A small indoor quadcopter needs a cover that holds its video board down, carries its aerial and comes off by hand. With the floor under the craft's centre as datum and the camera towards -y, the board measures 22 x 35 mm (long side along y) and its top is at z = 21.6; foam pushes it up lightly, and four pillars of the frame carry it and hold it sideways with their pegs. The frame offers an eye on each side, open from x = 20.9 to 25.2 and 4.9 mm wide, with its underside at z = 9 and its outer top edge bevelled 0.6 mm wide at 20° to the vertical, and a wall top at z = 15.4 just inboard. The aerial is a 3.8 mm tube along y at x = 18.3, z = 21.6, with a cone down to a 2.5 mm front end, put in from the rear. A plug goes down onto the board at (-9.6, 0.3), and a ribbon, 12.5 mm wide at its end, enters at the front. Blades sweep above z = 37. Make 600 a year, with no mould.

Removal by hand suggests two legs that are pinched together, with the cover itself as their spring. I print it in ABS, grille down, so the ribs bend along their layers; the legs stand across the layers and should bend little.

The grille is 1.8 mm thick with seven openings, and the plug goes in through the left one. Between the legs the ribs are 2.9 mm deep, which makes them (2.9/1.8)³ = 4.2 times as stiff there. Each leg has a shoulder that stands on the frame's wall and a 1.5 mm barb that sits 0.25 mm below the eye. A 20° ramp leads it in.

Four corner skirts close round the board's ends with 0.25 mm of play and leave a 15.6 mm gap for the ribbon. A stop in each skirt ends 0.1 mm above the board. The aerial lies between the right leg and a finger on a 12 mm leaf spring.

The model, in CadQuery:

```python
"""Canopy."""

import math
import cadquery as cq

LEAD_IN = 0.3
PLAY, SPRUNG_PLAY = 0.25, 0.1  # at printed faces; the smaller one where a leg or hook can give
FRAME_Z, DECK_T = 9, 3.3
DECK_TOP = FRAME_Z + DECK_T
WALL_TOP = 15.4
EYE_HOLE_OUT = 25.2
EYE_RAMP = 0.6
BOARD_T = 0.8
DOT_FITTED = 2.1
FLIGHT_Z = DECK_TOP + DOT_FITTED
FLIGHT_TOP = FLIGHT_Z + BOARD_T
PAD_FITTED = 5.6
VIDEO_L = 35
VIDEO_Z = FLIGHT_TOP + PAD_FITTED
VIDEO_TOP = VIDEO_Z + BOARD_T
CANOPY_TOP, CANOPY_T, CANOPY_FLAT, CANOPY_R = 26.4, 1.8, 19.8, 4
CANOPY_UNDER = CANOPY_TOP - CANOPY_T
CELL_PITCH, RIB_W, CELL_R, SHORT_CELL_X = 12.3, 1.7, 0.7, 14.2
BEAM_T, BEAM_W = 2.9, 17  # the ribs are deeper from leg to leg, where they are the latch's spring: it takes over 4 N to pinch a leg free
BEAM_UNDER = CANOPY_TOP - BEAM_T
SKIRT_BOTTOM, SKIRT_GAP, SKIRT_END = 20.5, 15.6, 6.6
SKIRT_T = CANOPY_FLAT - VIDEO_L / 2 - PLAY  # the skirts close round the video board's corners, and so locate the canopy
STOP_D, STOP_X, STOP_Y = 2.4, 9.6, 16.6  # in each skirt, holds the video board down on its pillars
LEG_W, LEG_ROUND, SHOULDER_X = 4.4, 0.9, 19.6
BARB, BARB_LAND, BARB_RAMP, BARB_Z = 1.5, 0.4, 20, FRAME_Z - PLAY  # the ramp in degrees
LEG_OUTSIDE = [(22.4, CANOPY_TOP), (23.5, 24.4), (24.4, 18.3), (EYE_HOLE_OUT - SPRUNG_PLAY, BARB_Z)]
LEG_TIP = (24.8, 5.4)
LEG_INSIDE = [(23.2, 7.3), (22.4, 11), (22.1, WALL_TOP), (SHOULDER_X, WALL_TOP), (20, 19.4), (20.8, 21.6), (20.3, BEAM_UNDER)]
DIPOLE_D = 3.8
ANTENNA_X = 18.3
ANTENNA_Z = BEAM_UNDER - DIPOLE_D / 2
CLIP_X, CLIP_T, CLIP_MOUTH, CLIP_GRIP = 15.6, 0.9, 2.9, 0.25  # open clip: a spring finger presses the antenna against the grille and the right leg
FINGER_W, LEAF_L, LEAF_H, LEAF_GAP, LEAF_POST = 2.4, 12, 1.35, 0.6, 1.6  # the finger's spring is a leaf that runs along its layers between two posts


def hexagon(flat, radius, z):
    """Six-sided outline with flats to the front and the rear."""
    corners = 2 * (flat - radius) / math.cos(math.radians(30))
    return cq.Workplane("XY", origin=(0, 0, z)).polygon(6, corners).offset2D(radius)


def leg():
    """A shoulder stands on the deck's side wall, a barb catches under the eye; round on the outside."""
    crest, ramp = EYE_HOLE_OUT + BARB, BARB - EYE_RAMP
    return (
        cq.Workplane("XZ")
        .moveTo(*LEG_OUTSIDE[0])
        .spline(LEG_OUTSIDE[1:], includeCurrent=True)
        .polyline(
            [
                (crest, BARB_Z),
                (crest, BARB_Z - BARB_LAND),
                (crest - ramp, BARB_Z - BARB_LAND - ramp / math.tan(math.radians(BARB_RAMP))),
                LEG_TIP,
                *LEG_INSIDE,
                (LEG_INSIDE[-1][0], CANOPY_TOP),
            ],
            includeCurrent=True,
        )
        .close()
        .extrude(LEG_W / 2, both=True)
        .edges("%BSPLINE")
        .fillet(LEG_ROUND)
    )


def antenna_clip():
    """A pad on the right leg, and a leaf with a finger that slants under the antenna. Its thin end passes the mouth; its cone then opens the finger."""
    pad, reach = ANTENNA_X + DIPOLE_D / 2, (DIPOLE_D / 2 - CLIP_GRIP) * math.sqrt(2)
    knee, tip = (cq.Vector(x, ANTENNA_Z + ANTENNA_X - reach - x) for x in (CLIP_X, pad - CLIP_MOUTH))
    leaf_top = BEAM_UNDER - LEAF_GAP
    post_y = (LEAF_L + LEAF_POST) / 2
    leaf = (
        cq.Workplane("XY", origin=(CLIP_X - CLIP_T / 2, 0, leaf_top - LEAF_H))
        .box(CLIP_T, LEAF_L, LEAF_H, centered=(True, True, False))
        .pushPoints([(0, -post_y), (0, post_y)])
        .box(LEAF_POST, LEAF_POST, LEAF_GAP + LEAF_H, centered=(True, True, False))
    )
    finger = (
        cq.Workplane("XZ")
        .polyline(
            [
                cq.Vector(CLIP_X, leaf_top),
                cq.Vector(CLIP_X - CLIP_T, leaf_top),
                knee - cq.Vector(CLIP_T, CLIP_T * math.tan(math.radians(22.5))),
                tip - cq.Vector(1, 1).normalized() * CLIP_T,
                tip,
                knee,
            ]
        )
        .close()
        .extrude(FINGER_W / 2, both=True)
    )
    leg_pad = cq.Workplane("XY", origin=(pad, 0, BEAM_UNDER - DIPOLE_D)).box(
        CLIP_T, LEG_W, DIPOLE_D, centered=(False, True, False)
    )
    return leaf.union(finger).union(leg_pad)


# grille, deeper between the legs
canopy = hexagon(CANOPY_FLAT, CANOPY_R, CANOPY_UNDER).extrude(CANOPY_T).faces(">Z").edges().chamfer(0.5)
beam = (
    hexagon(CANOPY_FLAT - 2 * LEAD_IN, CANOPY_R, BEAM_UNDER)
    .extrude(BEAM_T - CANOPY_T)
    .intersect(cq.Workplane("XY").box(3 * CANOPY_FLAT, BEAM_W, 2 * CANOPY_TOP))
)
cell_corners = (CELL_PITCH - RIB_W) / math.cos(math.radians(30))
cells = (
    cq.Workplane("XY", origin=(0, 0, BEAM_UNDER))
    .polygon(6, cell_corners)
    .polarArray(CELL_PITCH, 30, 360, 6, rotate=False)
    .polygon(6, cell_corners)
    .extrude(BEAM_T)
    .rotate((0, 0, 0), (0, 0, 1), 30)
    .cut(
        cq.Workplane("XY", origin=(SHORT_CELL_X, 0, 0)).box(
            CELL_PITCH, 2 * CELL_PITCH, 2 * CANOPY_TOP, centered=(False, True, True)
        )
    )
    .edges("|Z")
    .fillet(CELL_R)
)
canopy = canopy.union(beam).cut(cells)
cell_rims = [edge for wire in canopy.faces(">Z").val().innerWires() for edge in wire.Edges()]
canopy = canopy.newObject(cell_rims).chamfer(LEAD_IN)

# four corner skirts round the video board, with a lead-in and a stop in each
skirt_h = CANOPY_UNDER - SKIRT_BOTTOM
skirts = (
    hexagon(CANOPY_FLAT, CANOPY_R, SKIRT_BOTTOM)
    .extrude(skirt_h)
    .cut(hexagon(CANOPY_FLAT - SKIRT_T, CANOPY_R - SKIRT_T, SKIRT_BOTTOM).extrude(skirt_h))
    .cut(cq.Workplane("XY").box(SKIRT_GAP, 3 * CANOPY_FLAT, 2 * CANOPY_TOP))
)
for facing, way in ((30, 1), (150, -1), (210, 1), (330, -1)):
    skirts = skirts.cut(
        cq.Workplane("XY")
        .box(4 * SKIRT_T, CANOPY_FLAT, 2 * CANOPY_TOP)
        .translate((CANOPY_FLAT, way * (SKIRT_END - CANOPY_FLAT / 2), 0))
        .rotate((0, 0, 0), (0, 0, 1), facing)
    )
lead_in = cq.Solid.makeLoft(
    [
        hexagon(CANOPY_FLAT - SKIRT_T + flare, CANOPY_R - SKIRT_T + flare, z).val()
        for z, flare in ((SKIRT_BOTTOM, VIDEO_Z - SKIRT_BOTTOM), (VIDEO_Z, 0))
    ]
)
skirts = skirts.cut(cq.Workplane(obj=lead_in))
stops = (
    cq.Workplane("XY", origin=(0, 0, VIDEO_TOP + SPRUNG_PLAY))
    .rarray(2 * STOP_X, 2 * STOP_Y, 2, 2)
    .circle(STOP_D / 2)
    .extrude(CANOPY_UNDER - VIDEO_TOP - SPRUNG_PLAY)
)
canopy = canopy.union(skirts).union(stops)

right_leg = leg()
canopy = (
    canopy.union(right_leg)
    .union(right_leg.rotate((0, 0, 0), (0, 0, 1), 180))
    .union(antenna_clip())
)

result = canopy
```
